A tracked robot has a service hatch under its belly, screwed up against a flat plate. This seal keeps water and grit out of the electronics above it.

Measured from the hatch's centre:
- The opening in the plate is 204 x 208 mm with corners of 7 mm radius.
- The hatch has a groove 1.4 mm deep for the seal. It runs from 202 x 206 mm (corner radius 6) out to 218 x 222 mm (corner radius 14).
- Beyond the groove, hatch and plate meet metal to metal.
- Six M5 screws stand outside the groove, at x = ±121 and y = -88, 22 and 88 mm.
- The joint must pass IP65 with hosing from below, and seal again after the hatch has been opened for service.
- 30 a year are needed.

The metal stop fixes the squeezed height at 1.4 mm, so the seal only has to be soft and a little thicker. Closed-cell EPDM foam 2 mm thick is squeezed by 0.6 / 2 = 30 %. It takes up hardly any water at a cut edge.

The six screws do not hold that squeeze all round, as the front and rear edges have none for 242 mm. At about 0.05 N/mm² the foam pushes there with 0.05 x 6 = 0.3 N per mm. Reckoned as aluminium strips 117 mm wide that rest on the two rows of screws, the 5 mm hatch would bow by 0.16 mm and the 3 mm plate by 0.73 mm, together more than the 0.6 mm of squeeze. The foam eases as they part, but keeps only about 12 % in the middle, too little to trust under a hose. So the designer of the hatch and the plate is asked for two more M5 screws, at x = 0 and y = ±117 mm, in closed nuts in the plate, and for a hatch rim outside the groove that grows there from 6 to 12 mm. That halves the span and cuts the bow to a sixteenth, (0.16 + 0.73) / 16 = 0.06 mm, so the foam keeps at least (0.6 - 0.06) / 2 = 27 %. The seal suits both layouts, as its outer edge lies 4 mm clear of the added holes. Without the two screws, the joint is not to be trusted for IP65.

The frame is 6 mm wide. Its inner edge follows the opening, 204 x 208 mm with 7 mm corners, so the whole width bears on the plate. Its outer edge is 216 x 220 mm, which leaves 1 mm of groove free on either side for the foam to spread.

It is laser-cut from sheet as one closed frame, with no butt joint that could leak. Thirty a year would not repay a cutting die. The screws lie outside it, so it needs no holes.

The part in CadQuery (millimetres):

```python
"""Hatch gasket."""

import cadquery as cq

GASKET_T = 2
HATCH_LAP = 6
BELLY_WAY = (204, 208)
POCKET_R = 7


def panel_shape(size, beyond=0, radius=POCKET_R):
    """A rectangle of that size about the origin, with round corners, grown by beyond."""
    x, y = (side + 2 * beyond for side in size)
    return cq.Sketch().rect(x, y).vertices().fillet(radius + beyond)


def make_hatch_gasket():
    """A foam frame round that opening, at its free thickness, hanging from z = 0."""
    opening = cq.Workplane("XY").placeSketch(panel_shape(BELLY_WAY)).extrude(-GASKET_T)
    return (
        cq.Workplane("XY")
        .placeSketch(panel_shape(BELLY_WAY, HATCH_LAP))
        .extrude(-GASKET_T)
        .cut(opening)
    )


result = make_hatch_gasket()
```
